- Lets either pole of a breaker, or a test button, free one latch. Up to 1000 V stands between the poles.
- Datum: a 3.9 mm pivot pin in pole 1, between plates 26.6 mm apart. Pole 2 is 36 mm along.
- On the pin, mid-pole, sits a 2 mm steel sear with a 4.2 mm hub radius. Its 2.5 mm fork reaches 4.3 to 7.8 mm below the axis. Its tip, 11 mm ahead, must rise 0.8 mm.
- In each pole a screw pushes forward 18 mm below the axis, from 1.85 mm behind it, after a 0.6 mm gap. An armature strikes 15 mm below.
- In pole 2 the button's tip is 12 mm behind and 6.9 mm below the axis. It moves down 1.8 mm.
- A return spring, 3.6 mm inside, bears in pole 1, 10.5 mm below.
- The wall between the poles is open from 7 to 16 mm below, and from 5.8 mm behind the axis to 4.8 mm ahead. Up to 5.5 mm ahead of the axis, the plates end 4.5 mm below it.
- Heaters nearby reach about 105 °C. 30,000 a year.

The bar touches parts of both poles, so it must insulate. Glass-filled PBT does that and stays stiff near the heaters. One moulding combines hub, blade, peg and finger.

The hub is 26 mm long between plates 26.6 mm apart. It is split by 2.2 mm for the sear. Below it the 2.5 mm blade fills the sear's fork, so the two turn together. The blade reaches 20 mm down, 2 mm past the screws, and its face sets their 0.6 mm gap.

Pole 2 hangs beyond the pivot and pushes 36 mm from the sear. A rib 60 mm long, reaching 5 mm back from the blade's middle, stiffens the bar against that. The neck between the poles lies 7.2 to 15 mm below the axis, inside the wall's opening.

The finger reaches 14 mm back, 2 mm past the button's centre, with 0.4 mm free at rest. The remaining 1.4 mm lifts the sear 1.4 × 11 / 12 = 1.3 mm. A 3 mm peg centres the spring.

CAD program (build123d, mm):

```python
"""Trip bar. Hangs on a pin of the frame: a ribbed blade that both releases push, a peg for the latch spring, and a finger under the button.

Origin on the pivot's axis, midway between the poles: pole 1 is at z = -18, pole 2 at z = 18. X points ahead, Y up."""

from build123d import *

WIDTH = 77
SEAM = 78
DRAFT, GAP = 0.5, 0.2
POLE = 18
PUSH_Y = 67
TRIP = Vector(-44, 85)
DOWEL_HOLE = 4.1
PLAY = 0.1
CRADLE_T = 2
FRAME_Z = 13.3
PADDLE_T = 2.5
NECK_Y = 70
EYE_R = 4.2
LATCH_SPRING_Y = 74.5
BUTTON_X = -56
CUT = Mode.SUBTRACT
KEEP = Mode.INTERSECT


def span(x0, x1, y0, y1, mode=Mode.ADD):
    with Locations(((x0 + x1) / 2, (y0 + y1) / 2)):
        Rectangle(abs(x1 - x0), abs(y1 - y0), mode=mode)


def discs(d, *places, mode=Mode.ADD):
    with Locations(*places):
        Circle(d / 2, mode=mode)


low, neck, top, half = PUSH_Y - 2 - TRIP.Y, NECK_Y - TRIP.Y, SEAM - GAP - TRIP.Y, FRAME_Z - 0.3
with BuildPart() as bar:
    with Locations((0, 0, -POLE)):
        Cylinder(EYE_R, 2 * POLE)
    with BuildSketch(Plane.ZY):  # the sear stands between the two halves of the hub
        for side in (-1, 1):
            span(side * (CRADLE_T / 2 + PLAY) - POLE, side * half - POLE, -6, 6)
    extrude(amount=6, both=True, taper=DRAFT, mode=KEEP)
    with BuildSketch(Plane.ZY):
        span(-POLE - half, half - POLE, low, -2)
        span(POLE - half, POLE + half, low, top)
        span(-POLE, POLE, neck, top)
        span(-POLE - CRADLE_T / 2 - PLAY, CRADLE_T / 2 + PLAY - POLE, -EYE_R - PLAY, 0, CUT)
    extrude(amount=PADDLE_T / 2, both=True)
    with BuildSketch(Plane.ZY):
        span(-POLE - half + 1, POLE + half - 1, neck + 2, neck + 4.2)
    extrude(amount=5, taper=DRAFT)
    with BuildSketch(Plane.ZY):
        span(POLE - 4, POLE + 4, top - PADDLE_T, top)
    extrude(amount=TRIP.X - BUTTON_X + 2, taper=DRAFT)
    with BuildSketch(Plane.ZY.rotated((0, 180, 0))):
        discs(3, (POLE, LATCH_SPRING_Y - TRIP.Y))
    extrude(amount=PADDLE_T / 2 + 1.5)
    Cylinder(DOWEL_HOLE / 2, WIDTH, mode=CUT)

result = bar.part
```
